Small hands need a clamp that does not open too wide. A finger-turned screw through the moving handle's back will set that limit: 20,000 a year.

Datum: the outer face of the back, with the axis square to it. The back is 2 mm hardened sheet, tapped M5 × 0.8. At the widest setting the screw's tip stands 4.5 mm inside the datum, where the rounded toe of a link lands on it. Three more turns inwards should be possible. When the handles are flung open, the toe may strike with an estimated 0.8 kN.

A coil spring sits round the screw outside the handle, between back and head, to keep the setting. It is 7.2 mm across, of 0.8 mm wire, 13 mm long when free, and should be about 9.5 mm long at the widest setting. Damp workshop use.

The shank's length follows from the two settings: 9.5 mm for the spring plus 4.5 mm inside the handle makes 14 mm. Three turns in, the spring is still 7.1 mm long.

The head is 10 mm across, so it covers the 7.2 mm spring. It is 3.5 mm thick and knurled for fingers, with rounded rims. The tip is plain and flat, as the link's toe brings its own radius.

The screw is cold-headed from C10C, with thread and knurl rolled and nickel on top. At 0.8 kN an M5 thread's stress area of about 14 mm² sees some 57 MPa, so soft steel is enough. The weak place is the 2.5 turns that the sheet offers. That is short, but the screw is set rarely, and the spring takes up the play.

The part in FreeCAD (millimetres):

```python
"""Limit screw. z = 0 is the head's underside, 9.5 mm outside the datum at the widest setting; the tip points to -z."""

import FreeCAD as App
import Part
from FreeCAD import Vector
from math import pi, sqrt

KNURL_PITCH, KNURL_DEPTH = 1.8, 0.35
LIMIT = 5
LIMIT_HEAD_D = 10
LIMIT_HEAD_L = 3.5
LIMIT_L = 14  # it runs in the handle's tapped back, and its tip limits how far the handles open


def diamond(x, r):
    """A square wire across the x axis, with its corners r from it along y and z."""
    return Part.makePolygon([
        Vector(x, r, 0), Vector(x, 0, r), Vector(x, -r, 0), Vector(x, 0, -r), Vector(x, r, 0)
    ])


def knurl(d, z, rows):
    """The diamond dents of a knurl round a head, in staggered rows about the height z."""
    count = round(pi * d / KNURL_PITCH)
    corner = 0.44 * KNURL_PITCH
    outside = d / 2 + 0.05
    # the dent's sides slope at 45 degrees
    dent = Part.makeLoft([
        diamond(outside - KNURL_DEPTH, corner - KNURL_DEPTH * sqrt(2)),
        diamond(outside, corner),
    ], True, True)
    return Part.makeCompound([
        dent.rotated(Vector(0, 0, 0), Vector(0, 0, 1), (360 * i + 180 * row) / count)
        .translated(Vector(0, 0, z + (row - (rows - 1) / 2) * KNURL_PITCH / 2))
        for row in range(rows) for i in range(count)
    ])


head = Part.makeCylinder(LIMIT_HEAD_D / 2, LIMIT_HEAD_L)
head = head.makeFillet(0.5, [e for e in head.Edges if isinstance(e.Curve, Part.Circle)])
head = head.cut(knurl(LIMIT_HEAD_D, LIMIT_HEAD_L / 2, rows=2))
shank = Part.makeCylinder(LIMIT / 2, LIMIT_L, Vector(0, 0, -LIMIT_L))

result = head.fuse(shank)
Part.show(result)
```
